- Joins a motorised lab jack's drive and three upright shafts to an optical table (M6 threads, 25 mm grid) or a bed drilled to suit.
- Datum: lifting screw's axis at the top face; x across, y lengthwise.
- A 68 x 70 mm riser centres the screw by a 29.96 mm spigot, 2.5 mm long. Through it, four M6 gearbox threads are reached, 21 mm up, on a 55 mm circle at 45°.
- 16 mm shafts, chamfered 1 mm, stand at (±30, -70) and (0, 70). Their supports are 50 mm long in x, with 28 mm bosses and 5.5 mm holes 40 mm apart. Plates above place the shafts.
- The drive overhangs x 40 to 55, y -15 to 65, 4 mm up.
- A central jam presses 7.1 kN down through the shafts.
- The rest weighs 8.5 kg; carrying limit 11 kg.
- Ethanol wiping; 300 a year.

The plate must centre the drive, stand flat and take a jam. At 300 a year I mill it from 6061 bar and anodise it against ethanol. Steel would weigh 2.4 kg instead of 0.8 and nearly reach the carrying limit.

120 x 180 mm leaves 5 mm beside the supports and 6 mm beyond their bosses. A 30 mm bore takes the riser's spigot with 0.04 mm play. M5 threads let the supports shift 0.25 mm.

The rear shaft takes half the jam: 3,550 N / 154 mm² = 23 MPa under its chamfered end, so I keep solid metal there.

The gearbox screws' 6 mm heads sit in 6.5 mm counterbores below, clear of the bench; 15 mm thickness leaves 8.5 mm under them.

Four bench holes at x ±50, y -25 and 75 fit the grid. Centred at y ±50, one would lie under the drive. Two spare ones at (±25, -43) suit other beds.

The part in CadQuery (millimetres):

```python
"""Base plate. The origin is on the lifting screw's axis at the underside, 15 mm below the brief's datum; z points up."""

import math
import cadquery as cq

PLATE_W, PLATE_L, PLATE_T = 120, 180, 15
CORNER, EDGE = 1.5, 0.5  # chamfers of upright corners and of edges
FIXED = [(-30, -70, 0), (30, -70, 0), (0, 70, 180)]  # shafts: x, y, and the turn of their supports
GRID = 25  # optical table grid, M6
BENCH_HOLES = [(s * 2 * GRID, y) for s in (-1, 1) for y in (-GRID, 3 * GRID)]  # four M6 screws hold it on the grid
SPARE_HOLES = [(-GRID, -43), (GRID, -43)]  # off the grid, for a bed that is drilled to suit
SINK_D, SINK_H = 11, 6.5  # counterbore for M6
RISER_SPIGOT = 30
CLEAR = {2.5: 2.9, 3: 3.4, 4: 4.5, 5: 5.5, 6: 6.6}  # ISO 273 clearance holes
SUPPORT_PITCH = 40
CASE_PCD = 55


def grid(dx, dy):
    return [(i * dx / 2, j * dy / 2) for i, j in ((1, 1), (-1, 1), (-1, -1), (1, -1))]


def four(pcd):
    """Four holes at 45 degrees on a bolt circle."""
    return grid(pcd / math.sqrt(2), pcd / math.sqrt(2))


def support_holes(shafts):
    return [(x + s * math.cos(math.radians(a)), y + s * math.sin(math.radians(a))) for x, y, a in shafts for s in (-SUPPORT_PITCH / 2, SUPPORT_PITCH / 2)]


def block(width, length, height, corner=CORNER):
    """A block with chamfered corners and edges."""
    return (
        cq.Workplane("XY")
        .box(width, length, height, centered=(True, True, False))
        .edges("|Z")
        .chamfer(corner)
        .faces("<Z or >Z")
        .edges()
        .chamfer(EDGE)
    )


plate = (
    block(PLATE_W, PLATE_L, PLATE_T)
    .faces(">Z")
    .workplane(origin=(0, 0, PLATE_T))
    .pushPoints(support_holes(FIXED))
    .hole(5)
    .pushPoints(BENCH_HOLES + SPARE_HOLES)
    .cboreHole(CLEAR[6], SINK_D, SINK_H)
    .faces("<Z")
    .workplane(origin=(0, 0, 0))
    .pushPoints(four(CASE_PCD))  # gearbox screws from below
    .cboreHole(CLEAR[6], SINK_D, SINK_H)
    .pushPoints([(0, 0)])
    .hole(RISER_SPIGOT)
)

result = plate
```
